A machine's link lifts this lever to work a stroke counter. Datum: shaft axis and the lever's inner face, which runs 0.1 mm from the housing. The shaft is 2.9 mm thick with a 24-tooth serration, 0.2 mm deep, and ends 7.8 mm out. The link touches from below, 20 mm from the axis and 6 to 8 mm out. A bracket's edge stands up to 2.5 mm out, from 13.5 mm behind the axis. In service the room ends 14.7 mm out and 23.5 mm from the axis; for setting, the counter can come off its bracket. A fitter must be able to take the lever off and set it at another angle with a screwdriver and a spanner, and vibration must not loosen it. Fingers may push it against its stop with 25 N at the link's radius. Cabinet air, −20 to +55 °C; 100,000 a year.

Friction alone would have to hold 25 × 20 = 500 N mm on a thin shaft, so I mould the serration's teeth into the seat. The angle then changes in 15° steps.

The hub is 9 mm wide and 5.8 mm thick, with a 12 × 2.3 mm slot through the seat. An M3 screw in a 3.4 mm hole, 4.7 mm from the axis, draws the slot's 1.75 mm walls onto the shaft, and a locking nut holds it. The slot and a 2 mm cross hole leave about eight teeth working over 5.8 mm, at roughly 50 MPa. That calls for glass-filled nylon, PA6-GF30.

The arm is 4 mm wide and 3 mm thick and reaches 21.5 mm. It lies at the hub's outer end, 5 to 9 mm out, clear of the bracket and over the link. At its root the push gives 25 × 10.25/(4 × 3²/6) = 43 MPa. A side core forms the slot.

The model, in FreeCAD:

```python
"""Lever."""

from math import cos, radians, sin, tan
import FreeCAD as App
import Part
from FreeCAD import Vector

DRAFT = 0.5
PLAY, FINE_PLAY = 0.1, 0.05  # across the shaft's bearing; between the tips of the seat's teeth and the roots of the shaft's serration
GAP = 0.1  # on each side of a piece that moves
EDGE_R = 0.2
BARREL_L = 24
BOSS_H = 0.4
BEARING_D = 3
SHAFT_D = BEARING_D - PLAY
SHAFT_END = 32.3
SERRATIONS, SERRATION_H = 24, 0.2  # rolled on under the lever
LEVER_Z = BARREL_L + BOSS_H + GAP
HUB_W, HUB_T, HUB_L, HUB_X = 9, 5.8, 15.5, 2
SLOT_L, SLOT_H = 12, 2.3
ARM_W, ARM_T, REACH = 4, 3, 21.5
CROSS_HOLE_D = 2
GATE_PAD, GATE_PAD_H = (0.45, 0.85), 0.05  # half axes and height of the oval where the melt enters
CLAMP_X, CLAMP_HOLE_D = 4.7, 3.4  # clearance for M3 to ISO 273

X, Y, Z = Vector(1, 0, 0), Vector(0, 1, 0), Vector(0, 0, 1)


def polar(radius, angle):
    return Vector(radius * cos(radians(angle)), radius * sin(radians(angle)), 0)


def serration():
    teeth = [polar(SHAFT_D / 2 - k % 2 * SERRATION_H, 90 + k * 180 / SERRATIONS) for k in range(2 * SERRATIONS)]
    return Part.Face(Part.makePolygon(teeth + teeth[:1]))


def lever_slot():
    """The clamping slot, widened to a round seat with the shaft's serration moulded in."""
    top = SLOT_H / 2
    bottom = top - HUB_W * tan(radians(DRAFT))
    length = SLOT_L - SLOT_H
    x = HUB_X - length / 2
    section = Part.makePolygon([
        Vector(x, -bottom, 0),
        Vector(x, bottom, 0),
        Vector(x, top, HUB_W),
        Vector(x, -top, HUB_W),
        Vector(x, -bottom, 0),
    ])
    slot = Part.Face(section).extrude(X * length)
    end = Part.makeCone(bottom, top, HUB_W, Vector(x, 0, 0), Z, 180).rotated(Vector(x, 0, 0), Z, 90)
    other_end = end.rotated(Vector(HUB_X, 0, 0), Z, 180)
    seat = serration().extrude(Z * HUB_W).fuse(
        Part.makeCylinder(SHAFT_D / 2 - SERRATION_H + FINE_PLAY, HUB_W)
    )
    bearing_l = LEVER_Z + HUB_W - SHAFT_END
    bearing = Part.makeCylinder(BEARING_D / 2, bearing_l, Vector(0, 0, HUB_W - bearing_l))
    return slot.fuse(end).fuse(other_end).fuse(seat).fuse(bearing)


x1 = HUB_X - (HUB_L - HUB_T) / 2
x2 = HUB_X + (HUB_L - HUB_T) / 2
y = HUB_T / 2
outline = Part.Wire([
    Part.LineSegment(Vector(x1, -y, 0), Vector(x2, -y, 0)).toShape(),
    Part.Arc(Vector(x2, -y, 0), Vector(x2 + y, 0, 0), Vector(x2, y, 0)).toShape(),
    Part.LineSegment(Vector(x2, y, 0), Vector(x1, y, 0)).toShape(),
    Part.Arc(Vector(x1, y, 0), Vector(x1 - y, 0, 0), Vector(x1, -y, 0)).toShape(),
])
lever = Part.Face(outline).extrude(Z * HUB_W)
lever = lever.makeFillet(EDGE_R, [e for e in lever.Edges if e.BoundBox.ZLength < EDGE_R])

arm = Part.makeBox(REACH, ARM_T, ARM_W, Vector(0, -ARM_T / 2, HUB_W - ARM_W))
arm = arm.makeFillet(EDGE_R, arm.Edges)

pad_centre = Vector(HUB_X - HUB_L / 2 - GATE_PAD_H, 0, HUB_W / 2)
oval = Part.Ellipse(pad_centre + Z * GATE_PAD[1], pad_centre + Y * GATE_PAD[0], pad_centre)
gate_pad = Part.Face(Part.Wire(oval.toShape())).extrude(X * (HUB_T / 2))

holes = [
    Part.makeCylinder(d / 2, 2 * HUB_T, Vector(x, -HUB_T, HUB_W / 2), Y)
    for x, d in ((0, CROSS_HOLE_D), (CLAMP_X, CLAMP_HOLE_D))
]

result = lever.fuse(arm).fuse(gate_pad).cut(lever_slot())
for hole in holes:
    result = result.cut(hole)
result = result.removeSplitter()
Part.show(result)
```
